- Fork that carries a drone's tilting camera head. Datum: centre of the tilt axis; x across, y aft, z up; mm.
- Head: 24.6 wide. It tilts 90° and sweeps a radius of 16.1 about x.
- Two side caps carry the head's journals. Each has a spigot 15.2 across that enters from outside, with its flange seating at x ±18.4. A lug on the cap, its face at radius 4.85 and x ±15.4, takes a 1.4 x 4 locking screw from ahead, 35° above level. In line with the lug the spigot has a gap 5 wide.
- Support plate above: two legs end at (±8, 19.1), z 6.3, with pilot holes for the same screw.
- The drone's chin stands behind at y 22.8 or more. The yoke hangs on soft mounts and must not touch it.
- Camera leads leave the right cap and run aft at x -15.4 to a port in the chin, at z -1.
- Hung mass below 13 g; servo torque 15 mN m at most.
- 50,000 a year.

The head's sweep and the chin leave a narrow space for the cross-bar. I put it from y 16.4 to 21.8: 0.3 mm clear of the turning head and 1 mm clear of the chin for sway.

At each end is a round housing, 19.6 mm across, bored to 15.3 for the cap's spigot. The inner faces stand at x ±12.7, 0.4 mm from the head. Arms and bar are a channel with 1 mm walls, open below, so the leads can be laid in and leave through a slot at the back. Two holes in its roof take the screws into the plate's legs.

ABS is stiff enough for 13 g, and moulding suits the volume. The tool parts on the tilt axis, so draft runs both ways from there, and a slide on each side forms the bores. The two locking screws enter at 35°, in line with neither the tool's opening nor the slides. I drill those holes in a jig instead of adding angled slides. A boss left in each bore gives the screw head 1.1 mm to bear on.

CAD program (CadQuery, mm):

```python
"""Camera yoke."""

import math
import cadquery as cq

THIN = 1.0
FINE_DRAFT = 0.6
SMALL_CLEAR = 1.8
SMALL_HEAD = 3.1
CABLE_PORT = (-15.4, 17.5)
CAMERA_Z = 18.5
HOUSING_R, HOUSING_BORE, HOUSING_X, CAP_ANGLE, CAP_SCREW_X, CAP_SEAT_R = 9.8, 7.7, (12.7, 18.4), 35, 15.4, 6
YOKE_BAR, YOKE_HALF_H, YOKE_SCREW_X = (16.4, 21.8), 6.3, 8


def tan(angle):
    return math.tan(math.radians(angle))


def polar(r, angle):
    return r * math.cos(math.radians(angle)), r * math.sin(math.radians(angle))


def block(plane, width, height, length, draft):
    """A drafted block: true to size at the workplane, narrowing along its normal."""
    narrowing = 2 * length * tan(draft)
    return (
        plane.rect(width, height)
        .workplane(offset=length)
        .rect(width - narrowing, height - narrowing)
        .loft(ruled=True)
    )


def cap_way():
    """The direction of the screws that lock the side caps."""
    return cq.Vector(0, -polar(1, CAP_ANGLE)[0], polar(1, CAP_ANGLE)[1])


def yoke_plan(leg_end, inset, z):
    """The yoke's outline at height z, moved in by inset, with its outer corners rounded."""
    inner, outer = HOUSING_X[0] + inset, HOUSING_X[1] - 0.3 - inset
    end, bar, back = leg_end + inset, YOKE_BAR[0] + inset, YOKE_BAR[1] - inset
    r = 2 - inset
    return (
        cq.Workplane("XY", origin=(0, 0, z))
        .moveTo(inner, end)
        .lineTo(outer, end)
        .lineTo(outer, back - r)
        .tangentArcPoint((outer - r, back), relative=False)
        .lineTo(-outer + r, back)
        .tangentArcPoint((-outer, back - r), relative=False)
        .lineTo(-outer, end)
        .lineTo(-inner, end)
        .lineTo(-inner, bar)
        .lineTo(inner, bar)
        .close()
        .val()
    )


def yoke_prism(leg_end, z0, z1, inset=0.0):
    """A drafted extrusion: true to size at z0, narrowing toward z1."""
    wires = [
        yoke_plan(leg_end, inset, z0),
        yoke_plan(leg_end, inset + abs(z1 - z0) * tan(FINE_DRAFT), z1),
    ]
    return cq.Workplane(obj=cq.Solid.makeLoft(wires, True))


def yoke_channel():
    # Open below, for the leads
    return yoke_prism(6 - THIN, -12, YOKE_HALF_H - THIN, THIN - 0.05)


def housing_bore():
    r = HOUSING_BORE - 0.06
    return cq.Workplane(
        obj=cq.Solid.makeCone(
            r, r + 7 * tan(FINE_DRAFT), 7, cq.Vector(HOUSING_X[0] - 0.2, 0, 0), cq.Vector(1, 0, 0)
        )
    )


def cap_screw_hole():
    screw = cq.Plane(origin=(CAP_SCREW_X, 0, 0), xDir=(1, 0, 0), normal=cap_way())
    head = cq.Workplane(screw).workplane(offset=CAP_SEAT_R).circle(SMALL_HEAD / 2).extrude(5)
    shank = cq.Workplane(screw).workplane(offset=4.5).circle(SMALL_CLEAR / 2).extrude(3)
    return head.union(shank)


def yoke_port():
    top = CABLE_PORT[1] - CAMERA_Z + 2.2
    return cq.Workplane("XY", origin=(CABLE_PORT[0] - 1.3, YOKE_BAR[1] - 2, -12)).box(
        2.6, 3, top + 12, centered=False
    )


def yoke_gap():
    return block(cq.Workplane("XY"), 2 * HOUSING_X[0], 30, 12, -FINE_DRAFT)


def yoke_moulding():
    inner, outer = HOUSING_X
    housings = (
        cq.Workplane("YZ", origin=(inner - 0.2, 0, 0))
        .circle(HOUSING_R)
        .extrude(outer - inner + 0.2)
        .faces(">X")
        .edges()
        .chamfer(0.5)
        .mirror("YZ", union=True)
    )
    gap = yoke_gap()
    frame = yoke_prism(6, 0, YOKE_HALF_H)
    boss = block(
        cq.Workplane("YZ", origin=(inner - 0.4, -6.95, 0)), 4.1, 4.8, outer - inner + 0.4, FINE_DRAFT
    ).rotate((0, 0, 0), (1, 0, 0), -CAP_ANGLE)
    bore = housing_bore().cut(boss)
    yoke_screws = (
        cq.Workplane("XY")
        .pushPoints([(x, sum(YOKE_BAR) / 2) for x in (-YOKE_SCREW_X, YOKE_SCREW_X)])
        .circle(SMALL_CLEAR / 2)
        .extrude(10)
    )
    lead_holes = (
        cq.Workplane("XY")
        .pushPoints([(x, 11.5) for x in (-CAP_SCREW_X, CAP_SCREW_X)])
        .circle(2.4 / 2)
        .extrude(10)
    )
    return (
        housings.cut(gap)
        .cut(gap.mirror("XY"))
        .union(frame)
        .union(frame.mirror("XY"))
        .cut(bore)
        .cut(bore.mirror("YZ"))
        .cut(yoke_channel())
        .cut(yoke_port())
        .cut(yoke_screws)
        .cut(lead_holes)
    )


cap_screw = cap_screw_hole()
result = yoke_moulding().cut(cap_screw).cut(cap_screw.mirror("YZ"))
```
